A cargo drone's rear hull hangs on a twisting joint, and this end wall, 480 mm wide, holds the joint's bearing housing. Measured from the twist axis, the hull's floor lies 190 mm below and its deck 170 mm above; the housing passes through with a 110 mm body and seats with a 160 mm flange on six M10 screws on a 140 mm circle, two twist stops are welded on outside around x ±89, 113 mm below, and ribs stand inside at x ±160. Air enters and leaves through 80 mm louvred grilles at x ±115, 95 mm above the axis, the outside sees rain and mud, the joint brings a pitching moment of 500 Nm and a steering moment of 660 Nm, and the yearly need is 200.

Two large air openings sit right beside the loaded flange, so they decide the plate. The 500 Nm act over the flange as a couple of about 500 / 0.107 = 4.7 kN. With the upper half of the plate as a beam between the ribs, 6 mm gives about 245 MPa where the air openings narrow it, and the steering moment adds about 80. In 5 mm the sum would be about 470 MPa, beyond the 355 MPa at which S355 yields.

The plate is laser-cut flat. The housing's hole is 110.5 mm, so the body passes freely and the flange seats on the face. Six 12.5 mm holes centre M10 weld nuts on the inside, and the joint is screwed on from outside without a hand in the hull. Each air opening is 76 mm, with four 4.5 mm holes at 71.5 mm, so the grille's rim overlaps the edge all round and can be sealed.

The model, in FreeCAD:

```python
"""Rear bulkhead, seen from the joint: x across and y up, with the twist axis at x = 0, y = 380. The outer face is on z = 0, and the hull's inside lies toward -z."""

import math
import FreeCAD as App
import Part
from FreeCAD import Vector

TWIST_Z = 380
BULKHEAD_T = 6
TUB_X = 240
BELLY_Z = 190
DECK_Z = 550
HULL_VENT = (115, 475)
HULL_FAN = 80
HULL_FAN_PITCH = 71.5
HOUSING_D = 110
HOUSING_PCD = 140
CLEAR = {3: 3.4, 4: 4.5, 5: 5.5, 6: 6.6, 8: 9, 10: 11, 12: 13, 16: 17}
WELD_NUT = {8: (10.5, 14, 6.5), 10: (12.5, 17, 8)}  # DIN 929: hole, flats, height


def polar(radius, degrees):
    return radius * math.cos(math.radians(degrees)), radius * math.sin(math.radians(degrees))


def circle_of(diameter, count, start=0):
    return [polar(diameter / 2, start + 360 * k / count) for k in range(count)]


def grid(pitch):
    return [(i * pitch[0] / 2, j * pitch[1] / 2) for i in (1, -1) for j in (1, -1)]


def drill(shape, places, diameter, depth):
    """Holes that go down z from each place."""
    return shape.cut([Part.makeCylinder(diameter / 2, depth, at, Vector(0, 0, -1)) for at in places])


def vent_holes(shape, place, depth):
    """The opening and the four screws of a louvred grille."""
    shape = drill(shape, [place], HULL_FAN - 4, depth)
    return drill(shape, [place + Vector(x, y, 0) for x, y in grid((HULL_FAN_PITCH, HULL_FAN_PITCH))], CLEAR[4], depth)


SIDES = (1, -1)
holes = [(HOUSING_D + 0.5, [(0, TWIST_Z)]), (WELD_NUT[10][0], [(x, TWIST_Z + z) for x, z in circle_of(HOUSING_PCD, 6)])]
vents = SIDES

plate = Part.makeBox(2 * TUB_X, DECK_Z - BELLY_Z, BULKHEAD_T, Vector(-TUB_X, BELLY_Z, -BULKHEAD_T))
for diameter, places in holes:
    plate = drill(plate, [Vector(x, z, 0) for x, z in places], diameter, BULKHEAD_T)
for side in vents:
    plate = vent_holes(plate, Vector(side * HULL_VENT[0], HULL_VENT[1], 0), BULKHEAD_T)

result = plate
Part.show(result)
```
